This is the upper half of a hand grip round a five-port air plug. Distances run from the socket's face toward the hose, and heights from the split with the lower half. The plug's flange, 50 mm wide and 9 mm high, lies from 3.8 to 6.3 mm; its barbs end at 13.3 mm. Five spigots, 5.6 mm across, run from the flange's front into the socket; spigots and barbs stand 10 mm apart, centre to centre. Five 7 mm tubes leave side by side, 35 mm wide. The lower half has jaws 3.1 mm below the split at 38 and 49 mm, and pilot holes for 2.9 x 9.5 mm tapping screws at 43 mm, 22 mm each side of the middle. Its latch arms leave 54 mm between them. The front enters a mouth 13 mm high, up to 2 mm from the face. A tug of 50 N on the hose mustn't reach the barbs, and a repairer must get in with a screwdriver. Yearly need: 20,000.

Two screws both close the grip and clamp the hose, so one screwdriver opens everything. A rib at 38 mm and the end wall at 49 mm stop 3.1 mm above the split. With the lower jaws they squeeze the 7 mm tubes to 6.2 mm in two places, and friction there takes the tug before the barbs do.

The screws sit between the two jaws, beside the tubes. Their heads bear 3.8 mm above the split in sunk seats, so a 9.5 mm screw has 5.7 mm left for the lower half.

The cover is a 1.7 mm ABS shell, 53.8 mm wide, to pass between the latch arms. Its nose is 6.4 mm high to enter the mouth, and the body behind it 8 mm. The nose wall and a second wall hold the flange between them. All of it draws square to the rim, so the injection mould needs no slide.

The part in CadQuery (millimetres):

```python
"""Grip cover. Two screws draw it onto the hose; with it off, a tube can be cut back and put on its barb again."""

import math
import cadquery as cq

DRAFT = 1
TUBE_D = 7
WALL = 2.5
RIB = 1.5
BOSS_D = 6
PORT_PITCH = 10
PORTS = [k * PORT_PITCH for k in range(-2, 3)]
FRONT_T = 1.8
PORT_D = 6.3
PLUG_W, PLUG_H, PLUG_FLOAT = 50, 9, 0.2
GRIP_L, GRIP_H, GRIP_WALL = 50, 16, 1.7
NOSE_X = FRONT_T + 0.2  # the air holds the grip back against its hooks, and their play lies at its nose
GRIP_W, FLANGE_X = PLUG_W + 2 * (PLUG_FLOAT + GRIP_WALL), NOSE_X + GRIP_WALL + 0.1  # the plug's flange lies between two walls of the grip
JAW_X, JAW_GAP = 38, 6.2  # a rib and the end wall of each half squeeze the hose: it holds a pull of about 100 N
GRIP_SCREWS, GRIP_SEAT = [(43, -22), (43, 22)], 3.8


def grip_body(inset=0):
    """The upper half of the grip, solid, or its two rooms: the nose, which enters the socket and holds the flange, and the body."""
    shoulder = FLANGE_X + WALL + 0.1
    body = cq.Workplane("XY")
    for start, end, high in ((shoulder + inset, GRIP_L - inset, GRIP_H / 2), (NOSE_X + inset, shoulder + GRIP_WALL - inset, PLUG_H / 2 + PLUG_FLOAT + GRIP_WALL)):
        block = (
            cq.Workplane("XY", origin=((start + end) / 2, 0, 0))
            .rect(end - start, GRIP_W - 2 * inset)
            .extrude(high - inset, taper=DRAFT / 2)
            .edges("|X").edges(">Z").fillet(2 - inset)
        )
        body = body.union(block)
    return body


def grip_half(boss):
    half = grip_body().cut(grip_body(GRIP_WALL))
    rib = (
        cq.Workplane("XY", origin=(JAW_X + RIB / 2, 0, 0))
        .rect(RIB, PLUG_W + GRIP_WALL)
        .extrude(GRIP_H / 2 - 1, taper=-DRAFT / 2)
    )
    half = half.union(rib)
    for x, y in GRIP_SCREWS:
        half = half.union(peg(x, y, GRIP_H / 2 - 1, 0, boss))
    for way_in, d in ((-1, PORT_D), (1, TUBE_D + 0.9)):
        ports = (
            cq.Workplane("YZ", origin=(FLANGE_X + WALL / 2, 0, 0))
            .pushPoints([(y, 0) for y in PORTS])
            .circle(d / 2)
            .extrude(way_in * (WALL + GRIP_WALL))
        )
        half = half.cut(ports)
    jaw = (
        cq.Workplane("YZ", origin=(JAW_X - 1, 0, 0))
        .slot2D(5 * TUBE_D + 0.6, JAW_GAP)
        .extrude(GRIP_L)
    )
    return half.cut(jaw)


def peg(x, y, root, tip, d, draft=DRAFT):
    """A drafted round from one height to another, d across at its tip."""
    high = abs(tip - root)
    return cq.Workplane(obj=cq.Solid.makeCone(
        d / 2 + high * math.tan(math.radians(draft)), d / 2, high,
        cq.Vector(x, y, root), cq.Vector(0, 0, tip - root),
    ))


cover = grip_half(BOSS_D + 2.2)
for x, y in GRIP_SCREWS:
    cover = cover.cut(peg(x, y, GRIP_H / 2 + 1, GRIP_SEAT, BOSS_D - 0.2))
cover = cover.cut(cq.Workplane("XY").pushPoints(GRIP_SCREWS).circle(1.6).extrude(GRIP_H))

result = cover
```
